Rented robots get scuffed on the flanks first. Cover the right one with a panel that staff can change without tools.

Coordinates: x backward from the axle, z from the floor, y from the midline, mm. At z = 350 the skirt beneath lies at y = 190, 210, 216 and 208 for x = −80, 16, 107 and 160; at x = 107 it is 213 at z = 275 and 204 at z = 500. Below z = 170 comes the base: y = 226 at z = 56, leaning in 3 degrees, with a 40 radius to its top at 178. The skirt's front half ends at z = 222 and its rear half, behind x = 107, at 181; from there down to the base the shells are open.

Hide the seams at x = 107 (skirt, up to z = 450) and x = 0 (base). Keep the scanner slot, z = 181 to 222, open ahead of x = −22. Two sensor rims, 19.2 across and 25 apart, centre on (16, 340). Steel discs lie 3 behind 12 mm holes at (60, 440), (0, 270), (−60, 100) and (150, 100). The bumper reaches y = 236. Knees push with 100 N. 150 yearly.

Nearly everywhere the panel lies on the shells, which take the knee's push, so it can be thin: 1.5 mm ABS. Only between base and skirt, from x = −22 to 107, does it span an opening some 50 mm high. There 100 N, spread over that height and carried by 75 mm of the panel's length, gives 100 × 50 / 8 = 625 N mm on a section of 75 × 1.5² / 6 = 28 mm³, or 22 MPa. ABS yields at about 40 MPa, so the panel holds, but it gives by 3 to 4 mm. It is vacuum-formed over the shape of skirt and base together, 0.2 mm off their surface. Nothing undercuts it sideways, so it draws straight off the form. Then it is routed, drilled and painted.

The steel discs allow a fastening without tools: magnets bonded to the panel's back sit in the 12 mm holes, where they both locate and hold it.

The outline runs from x = −115 to 202 and up to z = 485, far enough to cover the base's seam and the lower part of the skirt's. Ahead of x = −22 it is cut away between z = 181 and 222 for the scanner. Two 22 mm holes clear the sensor rims by 1.4 mm and leave 3 mm between them. Holes of 20 mm would clear the rims by only 0.4 mm. That is too little: the magnets are 10 mm across and leave the panel 1 mm of play each way, so it could come to sit on a rim. At its widest the panel stands 228 mm from the midline, 8 mm inside the bumper, which meets a wall first.

The model, in build123d:

```python
"""Right side panel."""

import functools
import math
from build123d import *

PANEL = 1.5
BOND = 0.2
DRAFT = 2
BODY_X = 107  # axis of torso, neck and head; all shells above the base part here
BASE_L, BASE_W, BASE_Z0, BASE_TOP, BASE_NOSE, BASE_SHOULDER, BASE_DRAFT = 516, 452, 56, 178, 95, 40, 3
COVER_SCREW, COVER_SEAT, COVER_HOLE = (180, 169), 175, 9  # on top of the base: x and y, z under the head, hole
SLOT_TOP = 222
SLOT_END = -22
ROWS = {  # z, reach to the front, reach to the back, half width, fullness in front, fullness behind
    "skirt": [(125, 305, 135, 199, 2.55, 2.6), (200, 316, 141, 207, 2.6, 2.6), (275, 320, 146, 213, 2.65, 2.6), (350, 315, 148, 216, 2.75, 2.6),
              (425, 301, 148, 213, 2.87, 2.55), (500, 278, 145, 204, 3, 2.45), (575, 250, 139, 187, 3.05, 2.3), (650, 220, 129, 163, 3, 2.2),
              (725, 184, 115, 130, 2.8, 2.1), (800, 137, 97, 88, 2.4, 2)],
    "torso": [(610, 118, 116, 118, 2.1, 2.1), (662, 141, 141, 153, 2.1, 2.1), (714, 153, 155, 172, 2.1, 2.1), (766, 155, 158, 177, 2.1, 2.1),
              (818, 150, 154, 174, 2.1, 2.1), (870, 140, 145, 165, 2.1, 2.1), (922, 126, 134, 150, 2.1, 2.1), (974, 110, 119, 130, 2.1, 2.1),
              (1026, 92, 97, 103, 2.05, 2.05), (1078, 66, 66, 66, 2, 2)]}
SIDE_PANEL = [(-116, BASE_Z0), (-100, 181), (SLOT_END, 181), (SLOT_END, SLOT_TOP), (-76, SLOT_TOP), (21, 488), (140, 470), (160, 340), (170, 175), (200, 130), (202, BASE_Z0)]
SIDE_PANEL_Y = 182  # its inner edge
MAGNETS = [("Front skirt", 60, 440), ("Front skirt", 0, 270), ("Front base cover", -60, 100), ("Rear base cover", 150, 100)]  # behind it: shell, x, z
MAGNET_HOLE = 12
GRILLE_ROWS, GRILLE_Z, GRILLE_RISE, GRILLE_PITCH, GRILLE_HOLE = (2, 3, 4, 5, 4, 5), 602, 26, 32, 7
SONAR_Z = 340
SONAR_PITCH = 25
SONAR_HOLE = 18
SONAR_PASS = 22  # round the sensors' rims of 19.2; the magnets leave the panel 1 of play each way
SONAR_FRONT, SONAR_REAR = (-163, 16), 187  # x of the pairs on each flank
TRAY_SENSOR_Z = 865
TRAY_SENSOR_HOLE = 12
MIC_Z = 1010
MIC_HOLE = 8
HEAD_R = 168
EAR_SCREWS = 40
SHOULDER_Z = 990
CLEAR = {3: 3.4, 4: 4.5, 5: 5.5, 6: 6.6, 8: 9}
FLOAT_BORE = 15
SOCKET_Z = 100
SOCKET_D = 16
BLOCK_Y = 35  # bonded blocks: shell, side, z, x of the frame's face
BLOCKS = {"Front hem block": ("skirt", -1, 303, -181), "Front waist block": ("skirt", -1, 560, -112), "Front hip block": ("torso", -1, 815, 5),
          "Chest block": ("torso", -1, 905, 5), "Rear hem block": ("skirt", 1, 295, 226), "Rear waist block": ("skirt", 1, 620, 222), "Rear hip block": ("torso", 1, 815, 190)}
STUB_D = 30
NECK_D = 32
UP, DOWN, BOTH = (0, 0, 1), (0, 0, -1), (-1, 1)


def sin(degrees):
    return math.sin(math.radians(degrees))


def cos(degrees):
    return math.cos(math.radians(degrees))


def tan(degrees):
    return math.tan(math.radians(degrees))


def block(xs, ys, zs, mode=Mode.ADD):
    add(Solid.make_box(*(abs(b - a) for a, b in (xs, ys, zs)), Plane((min(xs), min(ys), min(zs)))), mode=mode)


def outline(points, plane=Plane.XY):
    """A face through corners (u, v) or rounded corners (u, v, radius)."""
    face = Face(Wire.make_polygon([p[:2] for p in points]))
    for u, v, radius in (p for p in points if len(p) == 3):
        face = face.fillet_2d(radius, [face.vertices().sort_by_distance((u, v, 0))[0]])
    return plane * (face if face.normal_at().Z > 0 else -face)


def skin_point(row, side, turn):
    """A point of a row, from its parting; side -1 is the front half, and turn runs from -90 to 90 across it."""
    z, reach, half, n = row[0], row[1 if side < 0 else 2], row[3], row[4 if side < 0 else 5]
    r = (abs(cos(turn)) ** n + abs(sin(turn)) ** n) ** (-1 / n)
    return Vector(side * reach * r * cos(turn), (half - tan(DRAFT) * reach * r * cos(turn)) * r * sin(turn), z)


def skin_row(rows, k, side, grow):
    """Points round one half of row k, moved outward by grow square to the skin."""
    below, above, points = rows[max(k - 1, 0)], rows[min(k + 1, len(rows) - 1)], []
    for turn in range(-90, 91, 9):
        along = skin_point(rows[k], side, min(turn + 0.1, 90)) - skin_point(rows[k], side, max(turn - 0.1, -90))
        out = Vector(along.Y, -along.X).normalized() * side if abs(turn) < 90 else Vector(0, turn / 90)
        rise = skin_point(above, side, turn) - skin_point(below, side, turn)
        points.append(skin_point(rows[k], side, turn) + out * grow * math.hypot(1, rise.dot(out) / rise.Z) + Vector(BODY_X, 0))
    return points


@functools.cache
def skin(name, side=0, grow=0.0):
    """The skirt or the torso as a solid: its front half (-1), its rear half (1) or the whole."""
    sections = []
    for k in range(len(ROWS[name])):
        halves = [skin_row(ROWS[name], k, s, grow) for s in ((side,) if side else BOTH)]
        halves[-1][0], halves[-1][-1] = halves[0][0], halves[0][-1]
        edges = [Edge.make_spline(half, parameters=list(range(len(half)))) for half in halves]
        sections.append(Wire(edges + [Edge.make_line(halves[0][-1], halves[0][0])] * bool(side)))
    return Solid.make_loft(sections)


@functools.cache
def base_body(grow=0.0):
    """The base's outer form, grown or shrunk square to its skin."""
    z0 = BASE_Z0 - 12
    with BuildPart() as p:
        for size, plane, mode in ((BASE_L, Plane.XZ, Mode.ADD), (BASE_W, Plane.YZ, Mode.INTERSECT)):
            half = [(size / 2 + grow / cos(BASE_DRAFT) - (z - BASE_Z0) * tan(BASE_DRAFT), z) for z in (z0, BASE_TOP + grow)]
            extrude(outline(half + [(-u, z) for u, z in half[::-1]], plane), 300, both=True, mode=mode)
        fillet(p.edges().filter_by(Axis.Y).group_by(Axis.Z)[-1], BASE_NOSE + grow)
        fillet([e for e in p.edges() if abs(e.center().Y) > BASE_W / 4 and e.center().Z > z0 + 1], BASE_SHOULDER + grow)
    return p.part


@functools.cache
def on_skin(name, point, way):
    """Where a line from point along way leaves the skin: a place with z outward and x level."""
    hits = [hit for face in skin(name).faces() for hit in face.find_intersection_points(Axis(point, way))]
    spot, out = max(hits, key=lambda hit: hit[0].dot(Vector(way)))
    out *= math.copysign(1, out.dot(Vector(way)))
    return Plane(origin=spot, z_dir=out, x_dir=Vector(UP).cross(out))


def sonar_places(shell):
    """The ultrasonic pairs of a shell, from right to left."""
    side, xs = {"front": (-1, SONAR_FRONT), "rear": (1, (SONAR_REAR,))}[shell]
    flank = lambda s: [on_skin("skirt", (x, 0, SONAR_Z), (0, s, 0)) for x in xs]
    return [*flank(1)[::-1], on_skin("skirt", (BODY_X, 0, SONAR_Z), (side, 0, 0)), *flank(-1)]


def pair_holes(places, d=SONAR_HOLE):
    return [(d, place.from_local_coords((s * SONAR_PITCH / 2, 0, 0)), place.z_dir) for place in places for s in BOTH]


def grille_holes():
    spots = [on_skin("skirt", (0, (i - (n - 1) / 2) * GRILLE_PITCH, GRILLE_Z + k * GRILLE_RISE), (-1, 0, 0)) for k, n in enumerate(GRILLE_ROWS) for i in range(n)]
    return [(GRILLE_HOLE, spot.origin, spot.z_dir) for spot in spots]


def block_holes(*names):
    """Ways for the screws of the rear blocks."""
    return [(FLOAT_BORE, on_skin(BLOCKS[n][0], (BODY_X, s * BLOCK_Y, BLOCKS[n][2]), (1, 0, 0)).origin, Vector(1, 0, 0)) for n in names for s in BOTH]


def shoulder_holes():
    return [(STUB_D + 6, on_skin("torso", (BODY_X - 1, 0, SHOULDER_Z), (0, s, 0)).origin + Vector(1, 0, 0), Vector(0, s, 0)) for s in BOTH]


def magnet_places():
    """The shell and the place on it of each magnet, first on the right, then on the left."""
    on_base = lambda x, z, s: Plane(origin=(x, s * (BASE_W / 2 - (z - BASE_Z0) * tan(BASE_DRAFT)), z), z_dir=(0, s * cos(BASE_DRAFT), sin(BASE_DRAFT)))
    return [(shell, on_skin("skirt", (x, 0, z), (0, s, 0)) if z > BASE_TOP else on_base(x, z, s)) for s in (1, -1) for shell, x, z in MAGNETS]


def shell_holes(name):
    """The drilled holes of a formed piece: diameter, point on the skin, outward direction."""
    ears = lambda side: [(CLEAR[4], Vector(side * EAR_SCREWS / 2, s * (HEAD_R - 3), z * EAR_SCREWS / 2), Vector(0, s, 0)) for s in BOTH for z in BOTH]
    neck = [(NECK_D + 4, Vector(0, 0, -HEAD_R), Vector(DOWN))]
    chest = [(d, place.origin, place.z_dir) for d, z in ((TRAY_SENSOR_HOLE, TRAY_SENSOR_Z), (MIC_HOLE, MIC_Z)) for place in [on_skin("torso", (BODY_X, 0, z), (-1, 0, 0))]]
    screws = lambda side: [(COVER_HOLE, Vector(side * COVER_SCREW[0], s * COVER_SCREW[1], COVER_SEAT), Vector(UP)) for s in BOTH]
    magnets = [(MAGNET_HOLE, place.origin, place.z_dir) for shell, place in magnet_places() if shell == name]
    return {"Front skirt": lambda: pair_holes(sonar_places("front")) + grille_holes() + magnets,
            "Rear skirt": lambda: pair_holes(sonar_places("rear")) + block_holes("Rear hem block", "Rear waist block", "Rear hip block"),
            "Front torso": lambda: shoulder_holes() + chest,
            "Rear torso": shoulder_holes, "Grille panel": grille_holes,
            "Right side panel": lambda: pair_holes(sonar_places("front")[:1], SONAR_PASS), "Left side panel": lambda: pair_holes(sonar_places("front")[-1:], SONAR_PASS),
            "Front head": lambda: ears(-1) + neck, "Rear head": lambda: ears(1) + neck,
            "Front base cover": lambda: magnets + screws(-1), "Rear base cover": lambda: magnets + screws(1) + [(SOCKET_D, socket_place().origin, socket_place().z_dir)]}[name]()


def pierce(name):
    add([Solid.make_cylinder(d / 2, 2 * (6 + d / 2), Plane(origin=point - way * (6 + d / 2), z_dir=way)) for d, point, way in shell_holes(name)], mode=Mode.SUBTRACT)


def nose_axis(side):
    """x and z of the axis that the base's nose (-1) or tail (1) is rounded about."""
    z = BASE_TOP - BASE_NOSE
    return side * (BASE_L / 2 - (z - BASE_Z0) * tan(BASE_DRAFT) - BASE_NOSE / cos(BASE_DRAFT)), z


def socket_place():
    x, z = nose_axis(1)
    out = Vector(math.sqrt(BASE_NOSE ** 2 - (SOCKET_Z - z) ** 2), 0, SOCKET_Z - z)
    return Plane(origin=Vector(x, 0, z) + out, z_dir=out, x_dir=(0, 1, 0))


def side_panel_outline():
    """Seen from the side; it runs past the base's lower edge."""
    radii = (0, 0, 6, 6, 0, 25, 45, 300, 60, 60, 0)
    return outline([(x, z - 5 * (z == BASE_Z0), *[r] * bool(r)) for (x, z), r in zip(SIDE_PANEL, radii)], Plane.XZ)


@functools.cache
def make_right_side_panel():
    with BuildPart() as p:
        add(skin("skirt", 0, BOND + PANEL))
        add(base_body(BOND + PANEL))
        block((-300, 300), (SIDE_PANEL_Y, 300), (BASE_Z0, 600), Mode.INTERSECT)
        extrude(side_panel_outline(), 300, dir=(0, 1, 0), mode=Mode.INTERSECT)
        add(skin("skirt", 0, BOND), mode=Mode.SUBTRACT)
        add(base_body(BOND), mode=Mode.SUBTRACT)
        pierce("Right side panel")
    return p.part


result = make_right_side_panel()
```
